We need a cross frame for a wheeled outdoor robot, 600 a year. It joins the lower body to a beam along the roof; both are of aluminium sheet. Heights are from the ground, widths from the centre line.

- Tub: side walls 196 to 200 out, rim at 200 high, with a slot 4.5 wide in each rim. Its bends scatter by about 1 mm.
- Sill plate: one tongue lies in each slot, top at 186, tip at 195.05.
- Beam: underside at 398, 10 thick, with 10.3 holes at ±51.
- Side covers rest on the frame at 390, from 79 to 180 out.

Just under the beam, leads need a way 84 wide and 12 high. Keep the middle open for hands and leads, at least 300 wide up to 330. The beam may press down with 500 N. The sill plate must set the beam's height, not the tub.

The tub's bends scatter, so only cut edges may locate. The frame is therefore one flat laser-cut 5052 plate, 4 mm thick, without a fold.

It is 389.6 wide between the tub's walls, which leaves 1.2 a side for the scatter and the weld. Ears reach out through the slots and stand on the tongues at 186, so the distance from ear to top pad sets the beam's height. Two lugs, 9 × 4 in section, enter the beam's 10.3 holes (their diagonal is 9.8) and are plug-welded there.

The rest is a portal with legs and crossbar 36 wide and 40 mm inner corners. The notch for the leads leaves 32 of the bar. With 250 N on each pad, and the ears 198 out, the moment is at most 250 × (198 − 51) = 37 N m, and 37,000 / (4 × 32² / 6) = 54 MPa, which welded 5052 bears.

Three 12 mm holes in each leg take cable ties.

CAD program (CadQuery, mm):

```python
"""Bulkhead. Its ears stand on the sill plate's tongues, so its own cut edges set the beam's height over the sill; its lugs are plug-welded in the beam.
It is drawn lying flat: x runs across from the centre line, y up from the ground."""

import cadquery as cq

SIDES = (-1, 1)  # left and right, seen from the front
SKIN = 2
SILL_Z = 186
DECK_Z = 410
FLANK_Z = 392
TUB_T = 4
TUB_X = 200
TUB_TOP = 200
BULKHEAD_T = 4
BULKHEAD_FOOT = 150
BULKHEAD_BAR = 36
BULKHEAD_PAD = 60
BEAM_T = 10
WELD_GAP = 1.2
TAB_LEAD_IN = 1
BULKHEAD_LUG = (9, 7)
BULKHEAD_X = TUB_X - TUB_T - WELD_GAP
DUCT = (84, 12)
BULKHEAD_LUG_X = (DUCT[0] / 2 + BULKHEAD_PAD) / 2
BEAM_Z = DECK_Z - SKIN - BEAM_T


def mirrored(half):
    return half + [(-x, y) for x, y in half[::-1]]


wide, top, (lug_w, lug_h) = BULKHEAD_X, FLANK_Z - SKIN, BULKHEAD_LUG
ear = [(wide, SILL_Z), (TUB_X + 2 * WELD_GAP, SILL_Z), (TUB_X + 2 * WELD_GAP, TUB_TOP), (wide, TUB_TOP)]
outer, inner = BULKHEAD_LUG_X + lug_w / 2, BULKHEAD_LUG_X - lug_w / 2
lug = [
    (outer, BEAM_Z),
    (outer, BEAM_Z + lug_h - TAB_LEAD_IN),
    (outer - TAB_LEAD_IN, BEAM_Z + lug_h),
    (inner + TAB_LEAD_IN, BEAM_Z + lug_h),
    (inner, BEAM_Z + lug_h - TAB_LEAD_IN),
    (inner, BEAM_Z),
]
half = [
    (wide - 3 * TAB_LEAD_IN, BULKHEAD_FOOT),
    (wide, BULKHEAD_FOOT + 3 * TAB_LEAD_IN),
    *ear,
    (wide, top - 14),
    (wide - 15, top),
    (BULKHEAD_PAD, top),
    (BULKHEAD_PAD, BEAM_Z),
    *lug,
]

opening = (
    cq.Workplane("XY", origin=(0, (top - BULKHEAD_BAR) / 2, 0))
    .box(2 * (wide - BULKHEAD_BAR), top - BULKHEAD_BAR, 2 * BULKHEAD_T)
    .edges("|Z")
    .fillet(40)
)
# the way for the leads, just under the beam
duct = cq.Workplane("XY", origin=(0, BEAM_Z - DUCT[1] / 2, 0)).box(*DUCT, 2 * BULKHEAD_T)

bulkhead = (
    cq.Workplane("XY")
    .polyline(mirrored(half))
    .close()
    .extrude(BULKHEAD_T / 2, both=True)
    .cut(opening)
    .cut(duct)
    .faces(">Z")
    .workplane(origin=(0, 0, 0))
    .pushPoints([(s * (wide - BULKHEAD_BAR / 2), z) for s in SIDES for z in (240, 290, 340)])
    .hole(12)  # for cable ties
)

result = bulkhead
```
